Walked round a fixed car wheel, this part lifts the tyre's bead over the rim or feeds it back, and must not mark alloy. It hangs under a steel plate, a blunt diamond 90 x 47 x 8 mm, on two M6 screws 70 mm apart, their heads below on 17 mm washers; from the plate's underside and centre, the rim's upper edge runs just over 51 mm below and 35 mm outward. Rims have J flanges, 17.5 mm high with an R6.5 heel, at 220 to 287 mm edge radius; a tyre iron must reach the bead through the part, and water from an 8 mm hole in the plate's centre must drain. Bead and rim each press with up to 1,000 N, in wet garages, and 4,000 low-cost pieces are needed yearly.

Nylon spares the rim, and PA6-GF30 gives it stiffness; at this volume it can be moulded with its finger, lifting bulb and sloping tail in one piece. The rim's edge runs in a groove curved to 250 mm, which suits both ends of the range within about 1.4 mm. A lip hooks 11 mm under the flange, short of its heel. The iron passes through a window of about 90 x 19 mm.

Solid, the bulb would be over 20 mm thick, slow to cool and prone to sink. I core everything from the wheel's side to walls of about 4 mm, with rounded slot mouths. A ribbed 16 mm deck has 10.1 mm holes for steel spacers, which keep the screws' preload off the nylon, and a drain.

Coring costs strength: I estimate 130 MPa with the finger's tip pulled inward and 125 MPa in the bar under the window when the rim bears along the lip, against about 110 MPa for damp nylon. Those loads are not met. Before the tool is cut, the material must change to PA6-GF50, which holds about 150 MPa damp, 15% above the worse estimate; the first mouldings must then take 1,000 N at both places. The model below doesn't have this change yet: it names no material.

The part in build123d (millimetres):

```python
"""Duck head. x runs along the rim, the wheel lies toward +y, z is up.
The steel plate, here called the flange, has the centre of its underside at (0, 0, 79).
Every edge that meets rim or tire is rounded: first the slots' mouths, then round the back, then round the window."""

import math
from itertools import pairwise
from build123d import *

EDGE = 0.5
FLANGE_END = 16
FLANGE_CORNER = 1.5
APEX_R = 20
FLANGE_TOP = 87
FLANGE_T, DRAIN_D = 8, 8  # water from the plate's hole drains through the deck
SCREW_PITCH = 70  # the standard two-bolt duck head
SPACER_HOLE = 10.1
HEAD_ROWS = [
    ((-115, 18, 26), (-115, 18, 31), (-115, 24, 31.5), (-115, 26, 41), 3),  # finger's tip
    ((-114, -10, 26), (-114, -10, 31), (-114, 4, 31.5), (-114, 20, 41), 3),
    ((-112, -23, 25), (-112, -23, 34.5), (-112, 4, 35), (-112, 20, 44.5), 4),
    ((-109, -27.5, 23), (-109, -27.5, 36.5), (-109, 4, 37), (-109, 20, 46.5), 4),  # hook
    ((-105, -28, 22), (-105, -28, 37), (-105, 4, 37.5), (-105, 20, 46), 4),
    ((-101, -23, 20.5), (-101, -23, 36), (-101, 4, 37), (-101, 20, 46), 4),  # finger
    ((-94, -24.5, 17.5), (-94, -24.5, 35.5), (-94, 4, 36.5), (-94, 20, 46), 4),
    ((-85, -29, 15), (-85, -29, 34.5), (-85, 4, 36), (-85, 20, 48), 4),
    ((-77, -32, 12.5), (-77, -32, 34), (-76, 0, 35.5), (-73, 20, 55), 4),
    ((-73, -38, 10), (-74, -40, 33.5), (-66, -4, 38), (-61.5, 16, 68), 7),  # bulb
    ((-67, -45, 6.5), (-69, -49, 31), (-62.5, -14, 42), (-60, 2, 73), 10),
    ((-59, -46, 5), (-60, -51, 31), (-61, -22, 43), (-58.5, -11, 76.5), 10),
    ((-51, -42, 5), (-51, -48, 30), (-53, -27, 42), (-54, -16, 78), 9),
    ((-43, -32, 3.5), (-43, -41, 28), (-43, -32, 36), (-43, -22, 78), 4),
    ((-32, -32, 3), (-32, -36.5, 25), (-32, -35.5, 32), (-32, -27.5, 78), 2),  # wall and lip
    ((-16, -35, 2.5), (-16, -40, 25), (-16, -39, 32), (-16, -32, 78), 2),
    ((3, -38, 1.6), (3, -42, 25), (3, -41, 32), (3, -34, 78), 2),
    ((20, -36, 2), (20, -40.5, 25), (20, -39.5, 32), (20, -32.5, 78), 2),
    ((34, -33, 2.5), (34, -38.5, 25), (33, -37, 32), (33, -29.5, 78), 2),
    ((44, -33, 2.5), (44, -42, 28), (43, -34, 38), (43, -26, 78), 3),  # tail
    ((50, -42, 4.5), (50, -46, 29), (50, -31, 43), (50, -23, 78), 8),
    ((62, -42, 4.5), (62, -47, 32), (59, -26, 49), (58, -18, 78), 8),
    ((75, -41, 6), (74, -47, 34), (67, -21, 53), (65, -13, 78), 8),
    ((80.5, -38, 8.5), (82.5, -42, 29), (71, -17, 51), (68, -9, 75), 8),
    ((82, -29, 8), (83.5, -29, 26), (72, -10, 48), (69, -2, 71), 8),  # tail's end
    ((83, -5, 6), (85, -5, 26), (73.5, 4, 48), (70, 10, 71), 8),
    ((86, 18, 4), (86, 18, 26), (86, 20, 48), (86, 22, 71), 8),
]
CREASE_ROUND, BROW_ROUND, TOP_DRAFT, DRAFT, HEAD_REAR = 3, 4, 2, 1, 32
UNDER_SLOPE, UNDER_Y, UNDER_Z = 11, -14, 1  # the underside falls toward the wheel and thickens the lip, but not below this point
WINDOW_AT, WINDOW_L, WINDOW_H, WINDOW_R, WINDOW_FROM, HEAD_EDGE = (0, 17.5), 90.5, 20, 3.2, -55, 1.5
SEAT_L, SEAT_W, SEAT_END, SEAT_CORNER, SEAT_POINT, SEAT_TOP = 104, 60, 21, 8, 0.6, 85
RECESS_L, RECESS_W, RECESS_Z = 94, 51.5, FLANGE_TOP - FLANGE_T
RIM_R, GROOVE_X, GROOVE_Y, GROOVE_Z = 250, 8, -35, (8.8, 28)  # curved like the flange of an 18 inch rim
LIP, LIP_SLOPE, LIP_RAMP = 11, 8, 0.7  # it hooks under a J flange, short of the R6.5 heel; its ends fall away as lead-ins
LIP_HAUNCH = 0.38  # the share of the lip that its root's fillet takes, inside the J flange's R9.5 curl
BACK_ROWS = [  # x, and how far lip and ledge stand out from the groove
    (-125, 2, 1), (-108, 2, 1), (-88, 2, 5), (-80, 3, 7), (-74, 4, 8), (-64, LIP, 9), (-54, LIP, 10), (-35, LIP, 12),
    (-10, LIP, 14), (20, LIP, 14), (50, LIP, 13), (66, LIP, 12), (76, LIP, 12), (86, 6, 9), (100, 2, 6),
]
LEDGE_TOP, BACK_TOP = 37, (2, 51)  # from the ledge the back slopes up to the deck (y, z)
BACK_ROUNDS = (3, 3, 3, 3, 2, 3, 3)  # from the lip's nose upward
DECK_T, GUSSET_FOOT, GUSSET_SLOPE = 16, (-6, 45), 27  # the gussets run on to the deck's rear edge
DECK_Z = RECESS_Z - DECK_T
HEAD_WALL = 4.7  # down to 3.8 where the bulb curves most
CORE_FRONT, CORE_DRAFT, CORE_R = -46, 0.6, 1.3  # the pockets' sizes hold at this y
BAY_FOOT, BAY_TOP = 31.5, DECK_Z - 0.4
BAYS = [  # on each side, between the gussets; the second takes the screw's head
    [(5.8, BAY_FOOT), (21.5, BAY_FOOT), (21.5, BAY_TOP), (17.2, BAY_TOP)],
    [(25.2, BAY_FOOT), (54.5, BAY_FOOT), (45, BAY_TOP), (25.2, BAY_TOP)],
]
CELL_FOOT, CELL_TOP, CELL_WEB = 67.3, 74.2, 3.6  # the deck: two plates, and webs over the washers
CELL_WEBS_X = (-56.5, -43.5, -35, -26.5, -11, 0, 11, 26.5, 35, 43.5, 53.5, 65.5)
POCKETS = [
    *[[(side * x, z) for x, z in bay] for bay in BAYS for side in (-1, 1)],
    *[[(a + CELL_WEB / 2, CELL_FOOT), (b - CELL_WEB / 2, CELL_FOOT), (b - CELL_WEB / 2, CELL_TOP), (a + CELL_WEB / 2, CELL_TOP)] for a, b in pairwise(CELL_WEBS_X)],
    [(-2, BAY_FOOT), (2, BAY_FOOT), (13.5, BAY_TOP), (-13.5, BAY_TOP)],
    [(58.3, BAY_FOOT), (74.7, BAY_FOOT), (66.3, 48), (65, BAY_TOP), (48.8, BAY_TOP)],  # tail
]
BULB_POCKET = [(-64, BAY_FOOT), (-58.3, BAY_FOOT), (-48.8, BAY_TOP), (-56.3, BAY_TOP), (-57.5, 47), (-61.5, 39), (-64, 36.5)]
TOE_AT, TOE_R, TOE_H = (-57, -26.8), 10, 2.3  # that pocket ends in a blunt, round toe under the skin
SLOT_R, MOUTH_R = 1.6, 0.8
WEB_T, WEB_R, WEB_BACK = 3.2, 1, 1.9  # the webs stand back, so that the rim's edge slides on unbroken rails
LOW, MIDDLE, HIGH = (8.1, 15), (18.3, 20.8), (24.6, 27.8)  # foot and top of each row
TAIL_WEBS_X = (54, 60, 66, 72)
RAIL_SLOTS = [  # row, its ends at foot and top, and where the webs stand
    (MIDDLE, (-71.3, -48.8), (-71.3, -48.8), (-63, -57.2)), (MIDDLE, (48.8, 77.5), (48.8, 77.5), TAIL_WEBS_X),
    (HIGH, (-63.8, -49), (-63.8, -45), (-59, -53)), (HIGH, (49, 77.2), (46, 77.2), TAIL_WEBS_X),
]
SLIT_W, SLITS_X = 1.8, (-66.6, -61.1, -55.4, -49.6, 49.6, 55, 60.4, 65.8, 71.2)  # the low row: narrow, so that the lip's fillet runs through between them
SLITS = [(-71.3, 12), *[(x, LOW[0]) for x in SLITS_X], (76.3, 10.5)]  # x and foot; shorter where the underside rises
SLOTS = [
    *[[(x - SLIT_W / 2, foot), (x + SLIT_W / 2, foot), (x + SLIT_W / 2, LOW[1]), (x - SLIT_W / 2, LOW[1])] for x, foot in SLITS],
    [(-70.7, HIGH[0]), (-67.4, HIGH[0]), (-67.4, 31.3), (-70.7, 31.3)],  # the finger's root
    [(-96, 23), (-74, 16), (-73.7, 21.5), (-96, 25.3)],  # finger
    [(-96, 29), (-73.7, 24.8), (-73.7, 31), (-96, 31.5)],
    [(-108.5, 26.3), (-99, 23.5), (-99, 31.7), (-108.5, 32)],
]


def tan(degrees):
    return math.tan(math.radians(degrees))


def diamond(length, width, end, corner, point=0):
    """The blunt diamond of flange and seat; point lets its ends stand out in the middle, for draft."""
    x = length / 2 - point
    half = [(length / 2, 0)] * bool(point) + [(x, end / 2), (0, width / 2), (-x, end / 2)]
    with BuildSketch() as outline:
        Polygon(*half, *[(-u, -v) for u, v in half], align=None)
        fillet(outline.vertices().filter_by(lambda v: abs(v.Y) > end), APEX_R)
        fillet(outline.vertices().filter_by(lambda v: math.isclose(abs(v.X), x)), corner)
    return outline.sketch


def eased(rows):
    """Two rows between each pair, so that a loft runs gently from one to the next."""
    return [rows[0], *[[a + (b - a) * t for a, b in zip(*pair)] for pair in pairwise(rows) for t in (0.25, 0.75)], rows[-1]]


def rounded(corners, sizes):
    """Two control points for each inner corner."""
    return [at + (to - at) * min(r / (to - at).length, 0.3) for before, at, after, r in zip(corners, corners[1:], corners[2:], sizes) for to in (before, after)]


def curve(points):
    spans = len(points) - 3
    return Edge.make_bspline(points, [0, 0, 0, *range(spans + 1), spans, spans, spans], 3)


def head_section(heel, nose, crease, brow, rounding):
    """Control points of one section: from the rear along the underside, up the front and back over the top."""
    fall = min(tan(UNDER_SLOPE), (heel[2] - UNDER_Z) / max(UNDER_Y - heel[1], 1))
    under, over = (Vector(x, HEAD_REAR, z + slope * (HEAD_REAR - y)) for (x, y, z), slope in ((heel, -fall), (brow, tan(TOP_DRAFT))))
    front = rounded([under, *map(Vector, (heel, nose, crease, brow)), over], (rounding, rounding, CREASE_ROUND, BROW_ROUND))
    return [under, front[0] + (under - front[0]) * 0.1, *front, front[-1] + (over - front[-1]) * 0.1, over]


def along(before, at, after):
    """The direction of a line of control points at one of them."""
    return (at - before).normalized() + (after - at).normalized()


def inset(before, section, after):
    """A section moved in by one wall, square to the skin. Behind the head it opens out."""
    inner = [at + HEAD_WALL * along(*section[n - 1:n + 2]).cross(along(before[n], at, after[n])).normalized() for n, at in enumerate(section[1:-1], 1)]
    return [Vector(inner[0].X, HEAD_REAR, -HEAD_REAR / 4), *inner, Vector(inner[-1].X, HEAD_REAR, inner[-1].Z + HEAD_REAR / 2)]


def lofted(sections):
    return Solid.make_loft([Wire([curve(p), Edge.make_line(p[-1], p[0])]) for p in eased(sections)])


def groove_y(x):
    return GROOVE_Y + RIM_R - math.sqrt(RIM_R**2 - (x - GROOVE_X) ** 2)


def back_section(x, lip, ledge):
    """One section of the wheel's side: up the lip's nose, round the rim's groove, over the ledge and up to the deck."""
    (floor, roof), (back, deck), low, high = GROOVE_Z, BACK_TOP, -HEAD_REAR, SEAT_TOP + HEAD_REAR
    y, haunch = groove_y(x), LIP_HAUNCH * lip
    fall = lip * tan(LIP_SLOPE) + (LIP - lip) * LIP_RAMP
    corners = [Vector(x, *at) for at in (
        (y + lip, low), (y + lip, floor - fall), (y + haunch, floor - LIP_HAUNCH * fall), (y, floor + haunch), (y, roof),
        (y + ledge, roof + ledge * tan(DRAFT)), (y + ledge, LEDGE_TOP), (back, deck), (back, high))]
    closing = Wire.make_polygon([corners[-1], (x, 2 * HEAD_REAR, high), (x, 2 * HEAD_REAR, low), corners[0]], close=False)
    return Wire([curve([corners[0], *rounded(corners, BACK_ROUNDS), corners[-1]]), *closing.edges()])


def head_behind(ruled=False):
    """All that lies on the wheel's side of the head."""
    return Solid.make_loft([back_section(*row) for row in eased(BACK_ROWS)], ruled)


def head_seat():
    """Border and deck, on a wedge from which the pockets carve the gussets."""
    with BuildPart() as seat:
        extrude(Pos(Z=SEAT_TOP) * diamond(SEAT_L, SEAT_W, SEAT_END, SEAT_CORNER, SEAT_POINT), GROOVE_Z[1] - SEAT_TOP)
        split(bisect_by=Plane((0, *GUSSET_FOOT), z_dir=(0, -tan(GUSSET_SLOPE), 1)))
    return seat.part


def head_inside():
    """What lies one wall behind the skin; at both ends it runs out to a flat section."""
    skin = [head_section(*corners, max(rounding, BROW_ROUND)) for *corners, rounding in HEAD_ROWS[1:-2]]
    inner = list(map(inset, skin, skin[1:], skin[2:]))
    first, last = ([Vector(HEAD_ROWS[end][0][0], p.Y + 2 * HEAD_WALL, p.Z) for p in inner[end]] for end in (0, -1))
    return lofted([first, *inner, last])


def cored(outlines, r):
    """Pockets at their full depth, drafted from their mouths."""
    depth = SEAT_W / 2 - CORE_FRONT
    with BuildPart() as pockets:
        with BuildSketch(Plane.XZ.offset(-SEAT_W / 2)) as mouths:
            for outline in outlines:
                Polygon(*outline, align=None)
            offset(amount=depth * tan(CORE_DRAFT), kind=Kind.INTERSECTION)
            fillet(mouths.vertices(), r)
        extrude(amount=depth, taper=CORE_DRAFT)
    return pockets.part


def head_hollow():
    """The pockets between the ribs; the bulb's has its toe."""
    with BuildPart() as bulb:
        with Locations((*TOE_AT, BAY_FOOT)):
            Cylinder(TOE_R, 2 * TOE_H, rotation=(DRAFT, 0, 0))
        fillet(bulb.edges().sort_by(Axis.Z)[-1], CORE_R)
        add(head_inside())
        add(cored([BULB_POCKET], CORE_R), mode=Mode.INTERSECT)
    return bulb.part + (cored(POCKETS, CORE_R) & head_inside())


def rail_slot(row, at_foot, at_top, webs):
    """One slot along the rim, less its webs, which have round noses and filleted feet."""
    with BuildPart() as slot:
        add(cored([[*[(x, row[0]) for x in at_foot], *[(x, row[1]) for x in at_top[::-1]]]], SLOT_R))
        with BuildSketch() as plan:
            with Locations([(x, groove_y(x) - WEB_BACK) for x in webs]):
                Trapezoid(WEB_T - 2 * CORE_FRONT * tan(CORE_DRAFT), -CORE_FRONT, 90 - CORE_DRAFT, align=(Align.CENTER, Align.MAX))
            fillet(plan.vertices(), WEB_R)
        extrude(amount=BAY_FOOT, mode=Mode.SUBTRACT)
        fillet(slot.edges(Select.NEW).filter_by(lambda edge: edge.center().Y > CORE_FRONT + WEB_R), WEB_R)
    return slot.part


def head_slots():
    """All that opens into the rim's groove."""
    return (cored(SLOTS, SLOT_R) + [rail_slot(*slot) for slot in RAIL_SLOTS]) & head_inside()


def head_recess():
    """The flange's recess, the spacers' holes and the drain."""
    with BuildPart() as recess:
        extrude(Pos(Z=RECESS_Z) * diamond(RECESS_L, RECESS_W, FLANGE_END, FLANGE_CORNER), FLANGE_T, taper=-DRAFT)
        with BuildSketch(Plane.XY.offset(DECK_Z - EDGE)):
            Circle(DRAIN_D / 2)
            with GridLocations(SCREW_PITCH, 0, 2, 1):
                Circle(SPACER_HOLE / 2)
        extrude(amount=DECK_T + EDGE, taper=-CORE_DRAFT)
    return recess.part


with BuildPart() as head:
    add(lofted([head_section(*row) for row in HEAD_ROWS]))
    add(head_behind(), mode=Mode.SUBTRACT)
    add(head_seat())
    add(head_hollow(), mode=Mode.SUBTRACT)
    add(head_recess(), mode=Mode.SUBTRACT)
    add(head_slots(), mode=Mode.SUBTRACT)
    fillet(head.edges(Select.NEW), MOUTH_R)
    fillet(head.edges().sort_by(SortBy.LENGTH)[-1], HEAD_EDGE)
    with BuildSketch(Plane.XZ.offset(-WINDOW_FROM)), Locations(WINDOW_AT):
        RectangleRounded(WINDOW_L, WINDOW_H, WINDOW_R)
    extrude(amount=2 * WINDOW_FROM, taper=DRAFT, mode=Mode.SUBTRACT)
    fillet(head.edges(Select.NEW), HEAD_EDGE)

result = head.part
```
